Needed: 7,200 contact pins a year for the plug-in base of a rectifier stack.

Take the underside of the base's phenolic floor as z = 0. The floor is 5 mm thick with a 3.8 mm hole, slightly wider towards the top. Below it the base standard wants a pin 4.75 mm in diameter and 8 mm long. A spring leaf presses up on its end with up to 7 N, and the pin slides about 6.5 mm sideways over the leaf each time the stack is locked.

In half of the pins, a 1.6 mm copper wire comes down from above to z = −4 and is soldered in. It carries up to 2.2 A rms. Liquid resin is then poured over the floor and must not leak out through the pin. The pin may not loosen in the floor.

The pin has to be a solder cup and a seal at once, so it is bored from the top only. The 1.8 mm bore goes to z = −5, 1 mm past the wire's end, and leaves about 2.5 mm of solid tip below the drill's point.

It is turned from brass C260 and nickel-plated. That brass is ductile enough for the tail to be rolled over. A 3.6 mm shank passes through the floor, and its tail forms a head 5 mm across and 0.8 mm high. The pin is thus held between head and shoulder without a thread. The shoulder bears on about 6.4 mm² of phenolic, so 7 N gives 1.1 MPa.

A 1 mm radius on the tip lets it slide over the leaf without digging in.

CAD program (build123d, mm):

```python
"""Contact pin."""

from build123d import *

PIN_D = 4.75
PIN_L = 8
SHANK_D = 3.6
HEAD_D = 5
HEAD_H = 0.8
TIP_L = 3
TIP_EDGE = 1
FLOOR_T = 5
WIRE_HOLE = 1.8
POINT = 0.3  # a drill's point, in diameters
FLIP = Rot(X=180)
UP = (Align.CENTER, Align.CENTER, Align.MIN)
DOWN = (Align.CENTER, Align.CENTER, Align.MAX)


def drill_hole(d, depth):
    """The room that a drill of 118 degrees leaves, from the origin upward."""
    with BuildPart() as room:
        with BuildSketch(Plane.XZ):
            Polygon((0, 0), (d / 2, 0), (d / 2, depth), (0, depth + POINT * d), align=None)
        revolve()
    return room.part


def shank(length, bore, staked):
    """The shank of the pin, not yet bored, with its staked head or the tail that gives it."""
    tail = HEAD_H * (HEAD_D**2 - bore**2) / (SHANK_D**2 - bore**2)
    with BuildPart() as part:
        Cylinder(SHANK_D / 2, length, align=UP)
        with Locations((0, 0, length)):
            Cylinder(*((HEAD_D / 2, HEAD_H) if staked else (SHANK_D / 2, tail)), align=UP)
    return part.part


staked = True

with BuildPart() as pin:
    Cylinder(PIN_D / 2, PIN_L, align=DOWN)
    fillet(pin.edges().sort_by(Axis.Z)[0], TIP_EDGE)
    add(shank(FLOOR_T, WIRE_HOLE, staked))
    add(Pos(Z=PIN_L) * FLIP * drill_hole(WIRE_HOLE, 2 * PIN_L - TIP_L), mode=Mode.SUBTRACT)

result = pin.part
```
